Please design the finger nut that locks the rule of a hand-held square. Datum is the washer face it tightens against, 11 mm across, with a gap 4.4 mm wide in its rim, open from 3.4 mm off the axis outward, where a lug is bent down away from the nut.

- Bolt: M5 × 0.8, threaded to 9.6 mm above the datum.
- Spring: round the bolt, between washer and nut; 7.6 mm outside, 7.6 mm free length, 2.8 mm solid, 3.6 N/mm. It should still push with about 9 N when the nut is one turn slack, and the nut must seat on the washer, not on the spring.
- Room: the tool is 18 mm wide and has to lie flat, and the opening round the nut ends 20 mm above the datum.

Users tighten it to 0.3 N·m with oily fingers, strong ones to 0.6 N·m, which puts 490 N on the thread. We make 4,000 squares a year, with one nut in each.

Oily fingers have to make 0.3 N·m, so the nut is as large as lies comfortably within the tool's width: 15 mm, which needs 300 / 15 = 20 N each from finger and thumb. Two knurled bands, 1.5 mm wide with a vee between them, give the grip.

A recess 8 mm across and 4.3 mm deep houses the spring. Seated, the spring is 1.5 mm clear of solid. One turn slack it is 5.1 mm long and pushes with 2.5 × 3.6 = 9 N. Above the recess 5.1 mm of thread remains, about six turns.

The seat is a ring from 8 to 11 mm, matching the washer, and carries 490 N at 13 MPa on the 38 mm² that the washer's gap leaves of its 45 mm². A cove leads from it out to the grip.

The material is brass C360: it does not rust and cuts cleanly. Recess, seat, thread and knurls are all made from bar in one chucking, so the seat is square to the thread.

CAD program (FreeCAD, mm):

```python
"""Lock nut. Along z from the face that bears on the washer."""

from math import cos, pi, radians, sqrt

import FreeCAD as App
import Part
from FreeCAD import Vector

CHAMFER = 0.3
KNURL_D, KNURL_ANGLE = 0.2, 30  # depth and slant of the diamond knurls
THREAD_D = 5
NUT_D, NUT_L, NUT_COLLAR_D, NUT_COVE_R, NUT_STEP_D = 15, 9.4, 11, 3, 9.5
BAND_AT, BAND_W, BAND_GAP, BAND_ROOT_D, BAND_ROOT_W, BAND_KNURL = 2.1, 1.5, 1.6, 12.5, 0.6, 1
BANDS_END = BAND_AT + 2 * BAND_W + BAND_GAP + CHAMFER
RECESS_D, RECESS_L = 8, 4.3

ORIGIN, X, Z = Vector(0, 0, 0), Vector(1, 0, 0), Vector(0, 0, 1)


def knurl(diameter, start, width, pitch, hand):
    """The grooves of one hand of a diamond knurl, on a band about z."""
    side = KNURL_D * 2**0.5
    length = width / cos(radians(KNURL_ANGLE)) + pitch
    groove = (
        Part.makeBox(side, side, length, Vector(-side / 2, -side / 2, -length / 2))
        .rotated(ORIGIN, Z, 45)
        .rotated(ORIGIN, X, hand * KNURL_ANGLE)
        .translated(Vector(diameter / 2, 0, start + width / 2))
    )
    count = round(pi * diameter / pitch)
    return [groove.rotated(ORIGIN, Z, 360 * i / count) for i in range(count)]


gap_middle = BAND_AT + BAND_W + BAND_GAP / 2

# The cove bows into the nut
cove_start = Vector(NUT_COLLAR_D / 2, 0, 0)
cove_end = Vector(NUT_D / 2, 0, BAND_AT)
chord = cove_end - cove_start
sag = NUT_COVE_R - sqrt(NUT_COVE_R**2 - (chord.Length / 2) ** 2)
inward = Vector(-chord.z, 0, chord.x).normalize()
cove_middle = (cove_start + cove_end) * 0.5 + inward * sag
cove = Part.Arc(cove_start, cove_middle, cove_end).toShape()

outline = Part.makePolygon(
    [
        cove_end,
        Vector(NUT_D / 2, 0, gap_middle - BAND_GAP / 2),
        Vector(BAND_ROOT_D / 2, 0, gap_middle - BAND_ROOT_W / 2),
        Vector(BAND_ROOT_D / 2, 0, gap_middle + BAND_ROOT_W / 2),
        Vector(NUT_D / 2, 0, gap_middle + BAND_GAP / 2),
        Vector(NUT_D / 2, 0, BANDS_END - CHAMFER),
        Vector(NUT_D / 2 - CHAMFER, 0, BANDS_END),
        Vector(NUT_STEP_D / 2, 0, BANDS_END),
        Vector(NUT_STEP_D / 2, 0, NUT_L - CHAMFER),
        Vector(NUT_STEP_D / 2 - CHAMFER, 0, NUT_L),
        Vector(0, 0, NUT_L),
        ORIGIN,
        cove_start,
    ]
)
nut = Part.Face(Part.Wire([cove] + outline.Edges)).revolve(ORIGIN, Z, 360)
nut = nut.cut(Part.makeCylinder(THREAD_D / 2, NUT_L))
nut = nut.cut(Part.makeCylinder(RECESS_D / 2, RECESS_L))

for start in (BAND_AT, BAND_AT + BAND_W + BAND_GAP):
    for hand in (-1, 1):
        nut = nut.cut(knurl(NUT_D, start, BAND_W, BAND_KNURL, hand))

result = nut.removeSplitter()
Part.show(result)
```
